- Job: keep dust and splashes (IP54) out of a cast box on a welding robot's base, which holds the position-sensor board.
- Datum: the centre of the box's machined rim.
- The rim is 156 by 102 mm outside, with 12 mm corners. Its walls are 5 mm thick and widen into a post at each corner.
- Each post has an M4 thread, on a 136 by 82 mm rectangle.
- A flat lid of the same outline closes the box. Steel rings, 8 mm outside and 1 mm thick, sit round the four screws and hold the lid exactly 1 mm off the rim.
- No pressure difference; the lid is opened now and then for service.
- 400 a year.

The steel rings fix the gap at 1 mm, so the gasket only has to fill it with some spring left. Closed-cell foam 1.5 mm thick is squeezed by a third, closes over small marks in the milled rim and doesn't soak up water.

The outline follows the rim. Along the sides the frame is 6 mm wide, which covers the 5 mm wall. A frame that narrow would not enclose the screws' rings, so the window, 144 by 90 mm, gets large 33 mm corner radii. They leave 4 mm of foam on the inner side of each hole and about 5 mm on the outer side. The holes are 8 mm, to take the rings and not just the screws.

It is a flat shape with no fine detail, so a steel-rule die cuts outline, window and holes in one stroke. Such a die is cheap enough for 400 pieces a year.

The model, in CadQuery:

```python
"""Box gasket."""

import cadquery as cq

BOX = (156, 102)
BOX_SCREWS = (136, 82)
GASKET = 1.5
GASKET_STOP = {4: 8, 5: 10}  # steel rings in the gaskets, by screw size


def rounded_plate(size, radius):
    return (
        cq.Workplane("XY")
        .box(*size, GASKET, centered=(True, True, False))
        .edges("|Z")
        .fillet(radius)
    )


size = BOX
radius = 12
window = (BOX[0] - 12, BOX[1] - 12)
window_radius = 33
screws = BOX_SCREWS
screw = 4

gasket = (
    rounded_plate(size, radius)
    .cut(rounded_plate(window, window_radius))
    .faces(">Z")
    .workplane(origin=(0, 0, GASKET))
    .rarray(*screws, 2, 2)
    .hole(GASKET_STOP[screw])
)

result = gasket
```
